A trailing mower hangs on two hitch points, and each needs a stop that limits how far the hitch can swing. At each point two steel links, 6.35 mm thick and 11.5 mm apart, straddle a 9.5 mm bracket. The stop joins the links 64 mm from the hitch pin's centre, and meets the ends of a notch in the bracket. If the mower's rear end drops into a ditch, its whole weight hangs from the hitch and presses each stop with about 6.5 kN. The holes in the links can be cut to suit, up to 14 mm. 300 a year, for use in mud and wet grass.

A round pin meets both ends of the notch equally well, whatever the angle. I take 12.7 mm bright bar in S235. Loaded in the middle of the 11.5 mm gap, it bends with 6.5 kN × 11.5 / 4 = 19 N·m, which is 93 MPa. Shear over its two sections is 26 MPa. Nothing stronger is needed.

The pin is 34.2 mm long. The links measure 24.2 mm over their outer faces, so 5 mm stands out at each end for a fillet weld. Welding holds the pin without clips, and ties the two links together near the hitch.

Both ends are faced and get a 1 mm chamfer, which helps the pin into its holes. The bar's drawn surface stays as it is, and is powder-coated with the links.

CAD program (FreeCAD, mm):

```python
"""Stop pin."""

import FreeCAD as App
import Part
from FreeCAD import Vector

LINK = 6.35
LINK_GAP = 11.5
STOP_PIN_D = 12.7


def turned(profile):
    """Revolves corners (r, z) about z."""
    points = [Vector(r, 0, z) for r, z in profile]
    face = Part.Face(Part.makePolygon(points + points[:1]))
    return face.revolve(Vector(0, 0, 0), Vector(0, 0, 1), 360)


LINK_OUT = LINK_GAP / 2 + LINK
STOP_PIN_HALF = LINK_OUT + 5
STOP_PIN = [(0, -STOP_PIN_HALF), (STOP_PIN_D / 2 - 1, -STOP_PIN_HALF), (STOP_PIN_D / 2, 1 - STOP_PIN_HALF), (STOP_PIN_D / 2, STOP_PIN_HALF - 1), (STOP_PIN_D / 2 - 1, STOP_PIN_HALF), (0, STOP_PIN_HALF)]


def make_stop_pin():
    return turned(STOP_PIN)


result = make_stop_pin()
Part.show(result)
```
